Under a toy's push button, this part closes a contact on the circuit board and pushes the button back out. The board is 1.2 mm thick with two 1.5 mm holes, 5 mm to each side of the contact's centre; a cross of ribs under the button rests 4.6 mm above the board and travels 1.6 mm, and its end stops land on the board 6.5 mm from the centre. A carbon pill, 4 mm across and 0.5 thick, must touch the tracks after 0.6 mm of travel and survive the rest, with a finger force under 4 N; 100,000 are needed a year.

One piece has to be spring, pill carrier and fixing, so I press it in silicone over the pill, which lies in the mould.

The dome stands 5.0 mm high under ribs at 4.6 mm, so it is squeezed by 0.4 mm at rest and the button does not rattle. The pill hangs 1.0 mm above the board when free, which leaves the 0.6 mm asked for. A sloping skirt about 0.6 mm thick does the springing.

After contact the button still has 1.0 mm to go. The top is therefore a hollow ring, 1.6 mm deep and 0.8 mm thick at its rim, which gives way instead of crushing the pill.

The foot is 12 mm across and stays inside the stops. Two pegs are pulled through the board until their 1.9 mm barbs open behind it, so no glue is needed. A barb alone leaves nothing to pull by: its tip jams about 0.5 mm into a hole that is 1.2 mm deep. Each barb therefore ends in a tail 1.2 mm across and 8 mm long, which is cut off once the barb is through.

A foot that lies flat on the board all round shuts the air in. The 0.6 mm of travel squeezes that air by a third, which raises its pressure by about 0.05 N/mm² over some 31 mm² and adds about 1.5 N to the finger force. Two grooves 1 mm wide and 0.3 mm deep across the underside of the foot, midway between the pegs, let it out. The force is to be measured on first samples.

CAD program (CadQuery, mm):

```python
"""Contact dome."""

import math
import cadquery as cq

GRIP = 0.02
CRUSH = 0.2
BOARD_T = 1.2
DOME_H, DOME_D, DOME_PEGS, DOME_PEG_D, PILL, PILL_GAP = 5, 12, (-5, 5), 1.5, (4, 0.5), 1
DOME_TAIL, DOME_VENT = (1.2, 8), (1, 0.3)  # a tail's diameter and length; a groove's width and depth


def make_contact_dome():
    rim, pill_r, pill_top = DOME_D / 2, PILL[0] / 2, PILL_GAP + PILL[1]
    part = (
        cq.Workplane("XZ")
        .polyline([
            (0, pill_top), (pill_r + 0.2, pill_top), (pill_r + 0.3, 2.5), (rim - 2.1, 0.7), (rim - 2, 0), (rim, 0), (rim, 1.1), (rim - 1.7, 1.1),
            (2.7, 3), (2.6, DOME_H), (1.8, DOME_H), (1.7, DOME_H - 1.6), (0, DOME_H - 1.6),  # the hollow top gives overtravel
        ])
        .close()
        .revolve(360, (0, 0, 0), (0, 1, 0))
    )
    # a groove on each side of the foot lets the air out
    part = part.cut(cq.Workplane("XY").box(DOME_VENT[0], DOME_D + 1, 2 * DOME_VENT[1]))

    peg_r, barb_r, tail_r = DOME_PEG_D / 2 + GRIP, DOME_PEG_D / 2 + CRUSH, DOME_TAIL[0] / 2
    barb_z, tail_z = -BOARD_T - 0.1, -BOARD_T - 1.5
    barb_tip = barb_r - 1.4 * math.tan(math.radians(12))
    for x in DOME_PEGS:  # pulled through the board until their barbs spring open behind it
        peg = (
            cq.Workplane("XZ", origin=(x, 0, 0))
            .polyline([
                (0, 0), (peg_r, 0), (peg_r, barb_z),
                (barb_r, barb_z), (barb_tip, tail_z),
                (tail_r, tail_z), (tail_r, tail_z - DOME_TAIL[1]), (0, tail_z - DOME_TAIL[1]),  # to pull by; cut off once the barb is through
            ])
            .close()
            .revolve(360, (0, 0, 0), (0, 1, 0))
        )
        part = part.union(peg)
    return part


result = make_contact_dome()
```
